A levelling crank on a robot arm swings on two greased taper bearings. Their outer end needs a closure that can be taken off to reach the lock nut, and through which the bearings can be greased.

Measured inward from the hub's end face:
- The hub is 61 mm across with a 42 mm bore. Four M4 threads lie on a 52 mm circle.
- The lock nut is 32 mm across and lies from 2 to 8 mm deep. The shaft ends flush with it, at 2.
- The outer bearing ring starts at 11 and mustn't be touched.
- The grease port takes an M10x1 screw plug with an 8 mm thread over a 1 mm sealing ring.

The closure carries no bearing load. Carton dust must stay out. Yearly need: 300.

Nothing but a plug and some grease loads this piece, so its shape comes from what lies behind it. I turn it from C45 and blacken it.

The flange is 60 mm across, inside the hub's 61, and 7 thick. That thickness is the plug's 8 mm of thread less the 1 mm ring, so the whole thread is used and the plug ends flush inside, 2 mm clear of the shaft.

A spigot 4 mm long centres the cap in the 42 mm bore with 0.05 of play. It stops 7 mm short of the bearing ring. The lock nut reaches up into the same space, so the spigot is hollowed to 36 mm, which leaves 2 mm all round the nut. Four 4.5 mm holes take the M4 screws. The M10x1 port sits in the middle, where grease reaches both bearings past the nut.

The model, in FreeCAD:

```python
"""Crank cap."""

import math

import FreeCAD as App
import Part
from FreeCAD import Vector

LEAD_IN = 0.5
CLEAR = {3: 3.4, 4: 4.5, 5: 5.5, 6: 6.6, 8: 9, 10: 11, 16: 18}


def polar(r, angle):
    return r * math.cos(math.radians(angle)), r * math.sin(math.radians(angle))


def ring(d, count, start=0):
    """Spots evenly spaced on a bolt circle."""
    return [polar(d / 2, start + 360 * k / count) for k in range(count)]


def turn(profile):
    """Revolves a half section of (radius, height) about the z axis."""
    points = [Vector(r, 0, z) for r, z in profile]
    face = Part.Face(Part.makePolygon(points + points[:1]))
    return face.revolve(Vector(0, 0, 0), Vector(0, 0, 1), 360)


CRANK_BEARING = (20, 42, 15, 15, 12)
PLUG_THREAD = 10  # grease ports
CAP_T = 7
CRANK_CAP_SPOTS = ring(52, 4)


def bearing_cap(d, seat, reach, hollow, port):
    """A cap with a hollow spigot; z runs out from under its flange."""
    spigot = (seat - 0.05) / 2
    return turn([
        (spigot - LEAD_IN, -reach),
        (spigot, -reach + LEAD_IN),
        (spigot, 0),
        (d / 2 - LEAD_IN, 0),
        (d / 2, LEAD_IN),
        (d / 2, CAP_T - LEAD_IN),
        (d / 2 - LEAD_IN, CAP_T),
        (port / 2, CAP_T),
        (port / 2, 0),
        (hollow / 2, 0),
        (hollow / 2, -reach + LEAD_IN),
        (hollow / 2 + LEAD_IN, -reach),
    ])


cap = bearing_cap(60, CRANK_BEARING[1], 4, 36, PLUG_THREAD)
screws = [Part.makeCylinder(CLEAR[4] / 2, CAP_T + 2, Vector(x, y, -1)) for x, y in CRANK_CAP_SPOTS]

result = cap.cut(screws)
Part.show(result)
```
